A robot thumb swings across the palm on this block, which also carries the thumb's own first joint. Datum: x = 0 at the palm hinge, y along its axis, z up from the palm face; mm.
- Palm hinge: 1.5 pins at z 0.775, y 0 and −18. Leaf screws M1.6 at x 4.5, y 5, −5, −13, −23, and a stop screw at (5.43, −9).
- Its 11.2 air tube lies along x at y 0, z 9.2.
- Thumb joint: axis upright at (23.9, −25.1). Its tube, at (27.6, −17.5), z 8, points 26° toward −y. Hinge leaf and two band posts fix on behind it.
- Both tubes end in 5.2 plugs, seated 14 inside their joints.
- The thumb's tube: own 3.2 hose, 4.1 bar.
- At both joints a stirrup of 0.5 wire, the bail, swings on the hinge pin and holds the tube. Its legs, 3.8 to each side of the tube's axis, need room in the joint face.
- A bend film, 6 wide, comes through the palm hinge's leaf. Its free end, at x 14 at rest, slides in the block's palm face along y 0.
- Swing: 25° to 105° from the palm, resting on its edge at 25°. Up to 0.14 N m at the far stop.
- See-through; five a year.

Two tubes at an angle to each other, with two separate air lines, decide this block. It is milled from clear polycarbonate, 16 mm thick, with an 11.5 mm bore from each joint face.

The hose port is an M3 thread in the back face. Its drill runs on as the passage and breaks into the side of the thumb's plug seat, 3.5 mm behind the bore's floor. The other bore ends blind, so the lines stay apart.

The thumb starts 17.5 mm to one side of the swing's tube. A single hinge there would be twisted, so the hinge face carries two, 18 mm apart. The stop screw's hole lies midway between them, and they share its force. Below the pins the face is set back 2.2 mm, so that the palm's hinge leaf can swing past.

An 11 mm wide wedge, cut at 25°, rests on the palm's edge. An angular lobe with a sloping facet closes the outer side.

The model, in CadQuery:

```python
"""Thumb root.

x and y are the brief's; z = 0 lies 17 mm above the palm face, 1 mm above the block's back.
The bellows are the air tubes, and the stems are their plugs.
"""

import math
import cadquery as cq

WIDTH, DEPTH = 16, 17
BEVEL = 1.2  # the thumb joint's face leans back above the bellows' axis; below it the two pieces butt, and stop the joint
AXIS_Z = -7.8  # axis of the bellows
BORE, BORE_DEEP, LEAD_IN = 11.5, 14, 0.4
MOUTH_DEEP, MOUTH_ANGLE, MOUTH_R = 1, 30, 7.6  # the funnel that leads the folds back into a bore
SEAT, SEAT_DEEP = 5, 3  # reamed seat of a stem
SEAT_DRILL, SEAT_DRILL_DEEP = 4.8, 3.6
PASSAGE = 2.5
POST_X, POST_Z = 10.5, -1.9
CURL = 90  # the travel of each joint of a digit, from stop to stop
STRIP_T = 0.76
FORK_EYE = 1.55
FORK_GAP = 8.3
PIN_Z, STRIP_Z = FORK_EYE / 2 - DEPTH, -DEPTH - STRIP_T
STOP_HEAD, STOP_HEAD_H, STOP_EDGE = 3, 1.6, 0.16  # the head of a stop screw, ISO 4762 M1.6, and its chamfer
HINGE_SCREW_X = (PIN_Z - STRIP_Z + STOP_HEAD_H - STOP_EDGE) * math.tan(math.radians(CURL / 2)) + STOP_HEAD / 2  # from the pin to a stop screw
HINGE_SCREW_Y, LONE_SCREW_X = 5, 11.5
THUMB_LEAF_L = 14
REBATE_L, REBATE_H, END_CUT_W = 1.8, 2.5, 3.175  # room for the curls in each end face
BAIL_ROOM = 0.4
GROOVE_W, GROOVE_DEEP = 6.35, REBATE_H  # in the palm face, for the bend film's free end
M1_6 = (1.6, 0.35, 1.25, 3.8, 4.4)
SMALL_PORT = (3, 0.5, PASSAGE, 4.3, 9)  # the thumb's air port M3, whose tap drill runs on as its passage
OPPOSED, OPPOSITION = 25, 80  # the root's angle from the palm's plane, at rest on its wedge, and its travel
OPPOSED_MOST = OPPOSED + OPPOSITION  # there the thumb stands across a can from the fingers; small things it holds against the index finger's side, not pad to pad
ROOT_TOP, ROOT_FRONT, ROOT_LUG = WIDTH - DEPTH, -26.5, 7.5
LOBE = [(25.5, -4.5), (23, 3), (18, 7), (12.5, 8.5)]  # the corners of the root's outer lobe
FACET_TURN, FACET_TILT = 15, 22  # the facet from the lobe's point down to the hinge face
ROOT_HINGES_Y, ROOT_SCREW_X, ROOT_GROOVE_L = (0, -18), 4.5, 19.5
ROOT_STOP_X = (PIN_Z - STRIP_Z + STOP_HEAD_H) * math.tan(math.radians(OPPOSED_MOST / 2)) + STOP_HEAD / 2 - STOP_EDGE
ROOT_STOP_Y = sum(ROOT_HINGES_Y) / 2
ROOT_RELIEF_L = 2.2
ROOT_PORT_X, ROOT_PORT_Z, ROOT_SEAT_DRILL_DEEP = -17.5, AXIS_Z - 3.2, 18.5  # the thumb's port breaks into the side of the seat, 3.5 mm behind the bore's floor
STOP_Y, STOP_W, STOP_OUT, STOP_TOP = -15.5, 11, 4, -9  # the wedge that rests on the palm's edge
X, Y, Z = (1, 0, 0), (0, 1, 0), (0, 0, 1)
HERE = cq.Location((0, 0, 0))
THUMB = cq.Location((31, -10.5, ROOT_TOP - WIDTH / 2), Z, -26) * cq.Location((0, 0, 0), X, -90)  # the base joint, on the root


def curled(angle):
    """A turn about the hinge pin."""
    return cq.Location((0, 0, PIN_Z), Y, angle) * cq.Location((0, 0, -PIN_Z))


def plan(frame, x, y=0, z=0):
    return (frame * cq.Location((x, y, z))).toTuple()[0][:2]


def bore_at(joint, way):
    """way is 1 in the piece beyond the joint, -1 in the piece before it."""
    return joint * cq.Location((0, 0, AXIS_Z), Y, -90 * way)


def mouth_at(joint, way, lean=4, back=0.3):
    """The point of a bore's funnel. The face round the bore lies back from the joint plane and leans, so the funnel is set toward the digit's back to come out even all round."""
    slope = math.tan(math.radians(MOUTH_ANGLE))
    return bore_at(joint, way) * cq.Location((way * BORE / 2 * math.tan(math.radians(lean)) * slope, 0, -back - MOUTH_DEEP - BORE / 2 / slope))


def under(joint, points):
    return [joint * cq.Location((x, y, -DEPTH), X, 180) for x, y in points]


def leaf_screws(way):
    """A pair beside the joint, and a lone one further in: in one row beyond a joint, in the other before it."""
    return [(way * HINGE_SCREW_X, side * HINGE_SCREW_Y) for side in (1, -1)] + [(way * LONE_SCREW_X, -way * HINGE_SCREW_Y)]


def root_screws():
    return [(ROOT_SCREW_X, y + side * HINGE_SCREW_Y) for y in ROOT_HINGES_Y for side in (1, -1)] + [(ROOT_STOP_X, ROOT_STOP_Y)]


def end_cuts(hinges_y=(0,)):
    """The slots in an end face, each with y and z of its ends and its depth: the rebate for the curls, and room for the bail's legs."""
    z, y = REBATE_H - END_CUT_W / 2 - DEPTH, (FORK_GAP - END_CUT_W) / 2
    return [((min(hinges_y) - WIDTH / 2, z), (WIDTH / 2, z), REBATE_L), *(((side * y, z), (side * y, AXIS_Z), BAIL_ROOM) for side in (1, -1))]


def root_cuts():
    """The same at the thumb's double hinge. The rebate's wall locates the curls; below the pin it is set back, for the other leaf to swing by."""
    z = PIN_Z - END_CUT_W / 2
    return end_cuts(ROOT_HINGES_Y) + [((min(ROOT_HINGES_Y) - WIDTH / 2, z), (WIDTH / 2, z), ROOT_RELIEF_L)]


def posts(joint, way):
    return [joint * cq.Location((way * POST_X, side * WIDTH / 2, POST_Z), X, -90 * side) for side in (1, -1)]


FACET = cq.Location((*LOBE[-1], ROOT_TOP), Z, FACET_TURN) * cq.Location((0, 0, 0), X, FACET_TILT - 90)
THUMB_PORT = THUMB * cq.Location((ROOT_PORT_X, -WIDTH / 2, ROOT_PORT_Z), X, 90)
STOP_FACE = curled(-OPPOSED) * cq.Location((0, STOP_Y, (STOP_TOP - DEPTH) / 2), Y, -90)
ROOT_HOLES = [*posts(THUMB, -1), *under(THUMB, leaf_screws(-1)), *under(HERE, root_screws())]
ROOT_EDGE = [(0, ROOT_FRONT, 0), (ROOT_LUG, ROOT_FRONT, 1), (*plan(THUMB, -THUMB_LEAF_L - 4.4, 0, -DEPTH), 2.5), (*plan(THUMB, 0, 0, -DEPTH), 0), (*plan(THUMB, 0, 0, AXIS_Z), 0),
             (*plan(THUMB, -BEVEL), 0), (*plan(THUMB, -6.5), 2.5), *((x, y, 0) for x, y in LOBE), (0, LOBE[-1][1], 0),
             (0, STOP_Y + STOP_W / 2, 2.5), (-STOP_OUT, STOP_Y + STOP_W / 2, 0), (-STOP_OUT, STOP_Y - STOP_W / 2, 0), (0, STOP_Y - STOP_W / 2, 2.5)]


def block(points, height):
    """A prism on the palm face, with rounded corners."""
    body = cq.Workplane(origin=(0, 0, -DEPTH)).polyline([p[:2] for p in points]).close().extrude(height)
    for x, y, radius in points:
        if radius:
            body = body.edges(cq.selectors.NearestToPointSelector((x, y, height / 2 - DEPTH))).fillet(radius)
    return body


def placed(tool, *places):
    return cq.Workplane().newObject([tool.val().moved(place) for place in places])


def turned(points):
    """A round tool about z, from the radius and z of its corners."""
    return cq.Workplane("XZ").polyline(points).close().revolve(360, (0, 0), (0, 1))


def tap(thread, tip=0):
    major, _, core, thread_deep, deep = thread
    points = [(0, 0), (major / 2, 0), (major / 2, -thread_deep), (core / 2, -thread_deep), (core / 2, -deep), (0, -deep - tip)]
    return turned(points)


def bellows_bore(seat_drill_deep=SEAT_DRILL_DEEP):
    floor = -BORE_DEEP
    return turned([
        (0, 0), (BORE / 2, 0), (BORE / 2, floor),
        ((SEAT + LEAD_IN) / 2, floor), (SEAT / 2, floor - LEAD_IN / 2), (SEAT / 2, floor - SEAT_DEEP),
        (SEAT_DRILL / 2, floor - SEAT_DEEP), (SEAT_DRILL / 2, floor - seat_drill_deep), (0, floor - seat_drill_deep - 0.3 * SEAT_DRILL),
    ])


def funnel():
    height = MOUTH_R / math.tan(math.radians(MOUTH_ANGLE))
    return turned([(0, 0), (MOUTH_R, height), (0, height)])


def hinge_room(body, joint, cuts):
    for (y1, z1), (y2, z2), deep in cuts:
        slot = (
            cq.Workplane("YZ", origin=(0, (y1 + y2) / 2, (z1 + z2) / 2))
            .slot2D(math.hypot(y2 - y1, z2 - z1) + END_CUT_W, END_CUT_W, math.degrees(math.atan2(z2 - z1, y2 - y1)))
            .extrude(deep, both=True)
        )
        body = body.cut(placed(slot, joint))
    return body


root = block(ROOT_EDGE, WIDTH)

# the wedge
root = root.cut(cq.Workplane(origin=(-STOP_OUT, STOP_Y, STOP_TOP)).box(2 * STOP_OUT, 2 * STOP_W, WIDTH, centered=(True, True, False)).translate((0, 0, 0)))
root = root.cut(placed(cq.Workplane().box(DEPTH, 2 * STOP_W, DEPTH, centered=(True, True, False)), STOP_FACE))

# the facet
root = root.cut(placed(cq.Workplane().box(3 * WIDTH, 3 * WIDTH, WIDTH, centered=(True, True, False)), FACET))

# the bores and their funnels
root = root.cut(placed(bellows_bore(), bore_at(HERE, 1)))
root = root.cut(placed(bellows_bore(ROOT_SEAT_DRILL_DEEP - BORE_DEEP), bore_at(THUMB, -1)))
root = root.cut(placed(funnel(), mouth_at(HERE, 1, 0, 0)))
root = root.cut(placed(funnel(), mouth_at(THUMB, -1)))

# the hinges and the groove
root = hinge_room(root, HERE, root_cuts())
root = hinge_room(root, THUMB, end_cuts())
root = root.cut(cq.Workplane(origin=(ROOT_GROOVE_L / 2, 0, -DEPTH)).slot2D(ROOT_GROOVE_L + GROOVE_W, GROOVE_W).extrude(GROOVE_DEEP))

# the port and the screw holes
root = root.cut(placed(tap(SMALL_PORT, 0.3 * PASSAGE), THUMB_PORT))
root = root.cut(placed(tap(M1_6), *ROOT_HOLES))

result = root
```
